A camera gimbal hangs under a drone's belly on a rubber-damped plate. This part joins that plate to the hull. Datum: the gimbal's upright axis at the belly's face, nose toward -y.

- Belly: M3 threads at (±28.5, -3) and (±10, -27), plus plain rests at (±27.5, 18).
- A cable window begins at y = -31; keep forward of that line free.
- Damper plate: upper face 18 mm below the belly, fixed by 2.2 mm tapping screws from below at (±8, ±12). Its body is 46 x 42 mm, with a lobe of 9 mm radius round each damper.
- Dampers and their pins stand 2.6 mm above the plate, 13 mm across, at (±21.5, ±18).
- The belly screws are driven from below, past the plate.
- Load: 480 g hanging, 3 g at landing.
- Must not sway visibly. 6,000 a year.

The load is 0.48 x 9.81 x 3 = 14 N, so stiffness decides. A glass-filled nylon moulding shaped as a tray gives it: a 40 x 36 mm box, 14 mm deep with sloping sides about 1.8 mm thick, hangs from a flange of 2.4 mm.

The flange is 66 x 47 mm, wide enough for the side screws and the rear rests. A tongue carries the front screws and stops at y = -31, at the edge of the cable window. All four screws lie outside the damper plate's outline, so a driver reaches them from below.

The tray can't sit directly on the plate, because the dampers' tops lie partly under it. Four feet, 4 mm high, lift it clear, with 1.4 mm to spare over the pins. They also take the plate's screws. The part draws straight out of a two-part mould.

The model, in build123d:

```python
"""Gimbal mount. A tray under the belly, with four feet for the upper damper plate."""

import math
from build123d import *

DRAFT = 1
SMALL_PILOT = 1.8
SMALL_BOSS = 4.6
LARGE_CLEAR = 3.2
SEAM = 225.5
WALL = 1.8
PAD = -36  # the faces under the belly that carry legs and gimbal
FLANGE_T = 2.4
MOUNT_FLANGE, MOUNT_TONGUE, MOUNT_BODY, MOUNT_DEPTH, PLATE_SCREW = (66, 47), (29, 31), (40, 36), 14, (8, 12)
MOUNT_HOLES = [(28.5, -3), (-28.5, -3), (10, -27), (-10, -27)]
DAMPER_H = 11.5
PLATE_T, LOWER_PLATE_Z = 1.5, 157
UPPER_PLATE_Z = LOWER_PLATE_Z + PLATE_T + DAMPER_H
X = Vector(1, 0, 0)
Z = Vector(0, 0, 1)


def post(start, way, d, length, draft=0.0):
    """A boss or a hole of diameter d at its start, which widens by the draft."""
    plane = Plane(start, z_dir=way)
    if not draft:
        return Solid.make_cylinder(d / 2, length, plane)
    return Solid.make_cone(d / 2, d / 2 + length * math.tan(math.radians(draft)), length, plane)


def block(plane, width, height, length, draft=0.0, radius=0, at=(0, 0)):
    """A rectangle on a plane, drawn out along the plane's normal and narrowing by the draft."""
    shrink = length * math.tan(math.radians(draft))
    wedge = Solid.make_wedge(width, length, height, shrink, shrink, width - shrink, height - shrink)
    if radius:
        wedge = wedge.fillet(radius, [e for e in wedge.edges() if abs((e @ 1 - e @ 0).Y) > length / 2])
    return plane.location * Pos(at[0] - width / 2, at[1] + height / 2) * Rot(90, 0, 0) * wedge


def level(z, way=1):
    """The level plane at a height, looking up or down, with X along x."""
    return Plane((0, 0, z), x_dir=X, z_dir=Z * way)


def four(x, y):
    return [(x, y), (-x, y), (-x, -y), (x, -y)]


MOUNT_HEIGHT = SEAM + PAD - UPPER_PLATE_Z - PLATE_T


def mount_hollow():
    return block(level(0, -1), *(v - 2 * WALL + 0.3 for v in MOUNT_BODY), MOUNT_DEPTH - WALL, 8, 3.4)


with BuildPart() as part:
    with BuildSketch() as flange:
        Rectangle(*MOUNT_FLANGE)
        Rectangle(*MOUNT_TONGUE, align=(Align.CENTER, Align.MAX))
        fillet(flange.vertices(), 3)
    extrude(amount=FLANGE_T, dir=-Z, taper=DRAFT)
    add(block(level(-1, -1), *MOUNT_BODY, MOUNT_DEPTH - 1, 8, 5))
    add(mount_hollow(), mode=Mode.SUBTRACT)
    add([post((x, y, -MOUNT_HEIGHT), Z, SMALL_BOSS + 0.4, MOUNT_HEIGHT - MOUNT_DEPTH + 1, DRAFT) for x, y in four(*PLATE_SCREW)])
    add([post((x, y, -MOUNT_HEIGHT), Z, SMALL_PILOT, 8) for x, y in four(*PLATE_SCREW)], mode=Mode.SUBTRACT)
    add([post((x, y, 0), -Z, LARGE_CLEAR, 3) for x, y in MOUNT_HOLES], mode=Mode.SUBTRACT)

result = part.part
```
